Two axles of a toy car, 120 mm apart, are to turn together by a belt. Each carries the same pulley.

- Belt: round rubber, 1.3 mm thick, an endless ring 245 mm long when free. It should be stretched by 15 to 20% when fitted, as there is no tensioner.
- Axle: smooth 2 mm steel, 1.985 to 2.014 mm. The pulley turns with it and must be free to set anywhere along it.
- Across the car, the room runs from a sleeve at 41.25 mm from the middle to a wheel at 48.5 mm. The belt runs at 45.5 mm.
- The axle is 22 mm above the floor; leave at least 10 mm below the pulley.
- Torque up to 0.010 N m, at up to 1,500 rpm.
- Dry rooms. 20,000 a year.

The stretch sets the size. With the belt's centre at a radius of 7.4 mm, its path is 2 × 120 + 2π × 7.4 = 286 mm, and the ring is stretched 17%. The rim is 16.8 mm across and leaves 13.6 mm to the floor.

The groove has a round floor, a little wider than the belt, and opens to 2.6 mm at the rim, so the belt finds its way back if it is knocked. The pulley is 4.4 mm wide and keeps 0.8 mm from the wheel.

I mould it in acetal. A solid disc would shrink unevenly, so a 1.8 mm web joins the rim to a 4.8 mm hub, recessed alike on both sides. It fits either way round.

The hub is thin, so I keep the press light. Its bore is 1.94 mm, which still grips the thinnest shaft and lets the pulley be pushed along to line up the belt.

The model, in build123d:

```python
"""Pulley, about its own middle, 45.5 mm from the car's; the axle lies along z."""

import math
from build123d import *

LIGHT_BORE = 1.94  # in a thin acetal hub, which a tighter seat would split
LEAD_IN = 0.3
PULLEY_D = 16.8
PULLEY_W = 4.4
PULLEY_FLANGE = 0.9
PULLEY_WEB = 1.8
PULLEY_DISH = (6, 7.1)  # radius at the web and at the face
PULLEY_HUB_D = 4.8
GROOVE_FLANK = 22  # degrees, where the round floor ends; the straight flank from there to the rim leans 28
GROOVE_PLAY = 0.05
BELT_D = 1.3
BELT_R = 7.4


def towards(point, length, angle):
    return point[0] + length * math.cos(math.radians(angle)), point[1] + length * math.sin(math.radians(angle))


def shaft_bore(d, z0, z1):
    """A bore with a lead-in at both mouths, to subtract."""
    r = d / 2
    with BuildPart() as bore:
        with BuildSketch(Plane.XZ):
            Polygon((0, z0), (r + LEAD_IN, z0), (r, z0 + LEAD_IN), (r, z1 - LEAD_IN), (r + LEAD_IN, z1), (0, z1), align=None)
        revolve(axis=Axis.Z)
    return bore.part


rim, half, web, hub = PULLEY_D / 2, PULLEY_W / 2, PULLEY_WEB / 2, PULLEY_HUB_D / 2
seat = BELT_D / 2 + GROOVE_PLAY
floor, mouth = BELT_R - BELT_D / 2, half - PULLEY_FLANGE
flank = towards((floor + seat, 0), seat, 90 + GROOVE_FLANK)
with BuildPart() as pulley:
    with BuildSketch(Plane.XZ):
        with BuildLine():
            for side in (-1, 1):
                Polyline([(r, side * z) for r, z in ((0, half), (hub, half), (hub, web), (PULLEY_DISH[0], web), (PULLEY_DISH[1], half), (rim, half), (rim, mouth), flank)])
            ThreePointArc(flank, (floor, 0), (flank[0], -flank[1]))
            Line((0, -half), (0, half))
        make_face()
    revolve(axis=Axis.Z)
    add(shaft_bore(LIGHT_BORE, -half, half), mode=Mode.SUBTRACT)

result = pulley.part
```
